- Forms the underside of a six-rotor drone and brings the loads of legs and camera into the hull.
- Datum: hull centre, x sideways, nose at -y. Above it lies a flat nylon floor 1.5 mm thick, flat to radius 93 mm, with a 0.6 mm aluminium plate of 184 mm bonded on top. That plate has a 70 mm bore in its middle and four 22 mm windows at radius 60 mm, at the antennas' angles.
- M3 screws pass at: legs x ±46 and ±78, y ±6; camera clamps x ±26.5 and ±39.5, y ±50; circuit board (±36, ±28) and (±18, 64); frame (81, ±14.5), repeated every 60°.
- Four antennas with M6 studs stand at radius 80 mm, at 30, 90, 150 and 210°. They need metal around them.
- A cable grommet for an 11 mm hole sits at (0, -72).
- Each leg meets the ground 190 mm from the centre, on a skid that reaches from y -160 to 160 mm, with 57 N at rest and 171 N on landing. In flight the camera pulls down with 49 N.
- Wet grass and handling; 100 a year.

The floor above is thin nylon with an aluminium plate on its far side, so a second plate here can make a sandwich. Two 0.6 mm faces with their middles 2.1 mm apart are about 38 times as stiff in bending as the same two lying loose, provided the bond carries shear. That lets this one be 0.6 mm as well, in 6061, laser-cut. At the upper plate's bore and windows there is no second face and the gain is lost, but all the screws pass outside them.

It is 214 mm across, wider than the floor, which leaves 24 mm of metal outboard of the antennas' holes. There are 34 holes of 3.4 mm for the M3 screws, four of 6.5 mm for the antennas' studs and one of 11 mm for the grommet.

A thin rim at hand height cuts, and so limp a sheet can't be tumbled. Its outer edge is therefore chamfered 0.2 mm on both sides. Landing on the tips of the skids is its hardest case, and the bond has to be proved for it.

The part in OpenSCAD (millimetres):

```openscad
// Belly plate.

$fn = 96;

ARMS = [0:60:300];
M3_CLEAR = 3.4;
SHEET_T = 0.6;
BELLY_D = 214;
BELLY_CHAMFER = 0.2;                           // on both edges of the rim
RIB_HOLE = [81, 14.5];
MAIN_Y = 64;
MAIN_EARS = 36;
STACK_HOLES = [for (x = [36, -36], y = [28, -28]) [x, y]];
MAIN_HOLES = [for (s = [1, -1]) [s * MAIN_EARS / 2, MAIN_Y]];
BOARD_HOLES = concat(STACK_HOLES, MAIN_HOLES);
ANTENNA_BAYS = [30, 90, 150, 210];             // control twice, telemetry, video: under the belly plate, their ground plane
ANTENNA_R = 80;
ANTENNA_HOLE = 6.5;
LEAD_HOLE = [0, -72];
GROMMET_D = 11;
LEG_HOLES = [for (x = [46, 78], y = [6, -6]) [x, y]];
RAIL_X = 30;
CLAMP_T = 7;
CLAMP_HOLES = [-3.5, 9.5];
HANGER_Y = 43;
HANGER_T = 4;
GROMMET_LIP = 1.5;
CLAMP_Y = HANGER_Y + (HANGER_T + CLAMP_T) / 2 + GROMMET_LIP;   // the clamps stop the hangers' bushes on the rails
FLOOR_HOLES = concat(
    BOARD_HOLES,
    [for (s = [1, -1], p = LEG_HOLES) [s * p[0], p[1]]],
    [for (s = [1, -1], y = [CLAMP_Y, -CLAMP_Y], x = CLAMP_HOLES) [s * (RAIL_X + x), y]]
);
eps = 0.1;


// through belly plate, hull and floor plate
module belly_holes() {
    for (p = FLOOR_HOLES)
        translate(p) circle(d = M3_CLEAR);
    for (a = ARMS, s = [1, -1])
        rotate(a) translate([RIB_HOLE[0], s * RIB_HOLE[1]]) circle(d = M3_CLEAR);
    for (a = ANTENNA_BAYS)
        rotate(a) translate([ANTENNA_R, 0]) circle(d = ANTENNA_HOLE);
}


module belly_blank() {
    r = BELLY_D / 2;
    rotate_extrude($fn = 360)
        polygon([
            [0, 0],
            [r - BELLY_CHAMFER, 0],
            [r, BELLY_CHAMFER],
            [r, SHEET_T - BELLY_CHAMFER],
            [r - BELLY_CHAMFER, SHEET_T],
            [0, SHEET_T]
        ]);
}


difference() {
    belly_blank();
    translate([0, 0, -eps])
        linear_extrude(SHEET_T + 2 * eps) {
            belly_holes();
            translate(LEAD_HOLE) circle(d = GROMMET_D);
        }
}
```
